Two low legs carry the front of a forklift. When it reaches sideways, one leg bears 37 kN and the other about 4 kN. A cross member must join their tips.

- The legs' inner faces are 750 mm apart. The legs are 115 mm high, with their undersides 35 mm above the floor.
- The member's front must be flush with the leg tips, because two scanners stand just ahead on 20 mm shelves welded to it, level with its underside.
- Each scanner's 5 mm cable passes rearward through the member, 290 mm either side of the middle and 40 mm above the underside.
- As an upper bound, 16.5 kN of vertical shear passes from leg to leg. The tips may then shift by no more than 0.5 mm against each other.
- It must not stand above or below the legs. Hands reach its edges during service.
- 60 a year.

Length and height follow from the legs: 750 x 115 mm. Thickness is the free size, and stiffness sets it. With both ends welded, 16.5 kN over 750 mm moves the tips by F L³ / 12 E I. At 70 mm thick, I is 8.9 million mm⁴ and the shift is 0.31 mm. A 40 mm plate would give 0.54 mm and miss the limit.

Stress is then low: 16.5 kN x 375 mm on 154 cm³ is 40 MPa. S355 welds well to the legs. But the ends are flush with the legs above, below and in front, so on square ends a fillet would fit only behind. With a 5 mm throat over 115 mm it would see 560 MPa, which is too much. So each end has a 10 mm bevel at 45° along its top, bottom and front edges, for welds that are ground flush. Those at top and bottom carry 59 kN each, at 84 MPa.

A solid plate also gives the scanner shelves a plain face to weld to, without the long seams of a built-up box. It is flame-cut from 70 mm plate, with the top and bottom bevels in its outline; the front ones are ground. Two 20 mm holes are drilled for the cables, wide enough to thread them easily. The cut edges are broken by 0.3 mm for the hands that reach them. Left sharp, the mouths of the cable holes would chafe the cables, so both ends of each hole are countersunk to 22 mm before painting.

The part in CadQuery (millimetres):

```python
"""Leg tie, lying on its front face: x runs across the forklift, y up from mid-height, z to the rear."""

import cadquery as cq

BASE_Z = 35
LEG_Y1 = 1255
LEG_TOP = 150
LEG_T = 20
LEG_DECK_T = 15
POCKET_X = 395
LEG_FRONT = LEG_Y1 + LEG_DECK_T
LEG_TIE_T = 70
FRONT_SCANNER = (290, LEG_FRONT + 60)
SCANNER_SHELF = (150, 115, 20)
SCANNER_LEAD_Z = BASE_Z + SCANNER_SHELF[2] + 20
EDGE_BREAK = 0.3  # cut edges that a hand meets are broken with a hand bevelling tool before painting
WELD_BEVEL = 10  # at each end, along top, bottom and front, for welds that are ground flush
HOLE_SINK = 1  # opens the mouths of the cable holes to 22, so that they don't chafe the cables
SIDES = (-1, 1)

t = LEG_TIE_T
x, y = POCKET_X - LEG_T, (LEG_TOP - BASE_Z) / 2

plate = (
    cq.Workplane("XY")
    .box(2 * x, 2 * y, t, centered=(True, True, False))
    .faces("<Z or >Z")
    .edges()
    .chamfer(EDGE_BREAK)
    .faces(">Z")
    .workplane(origin=(0, 0, t))
    .pushPoints([(s * FRONT_SCANNER[0], SCANNER_LEAD_Z - (BASE_Z + LEG_TOP) / 2) for s in SIDES])
    .hole(20)
    .edges("%CIRCLE")
    .chamfer(HOLE_SINK)
)

# a square bar centred on an edge and turned 45 degrees cuts its weld bevel
upright_bars = (  # top and bottom
    cq.Workplane("XY")
    .rarray(2 * x, 2 * y, 2, 2)
    .polygon(4, 2 * WELD_BEVEL)
    .extrude(2 * t, both=True)
)
front_bars = (  # front
    cq.Workplane("XZ")
    .pushPoints([(s * x, 0) for s in SIDES])
    .polygon(4, 2 * WELD_BEVEL)
    .extrude(2 * y, both=True)
)

result = plate.cut(upright_bars).cut(front_bars)
```
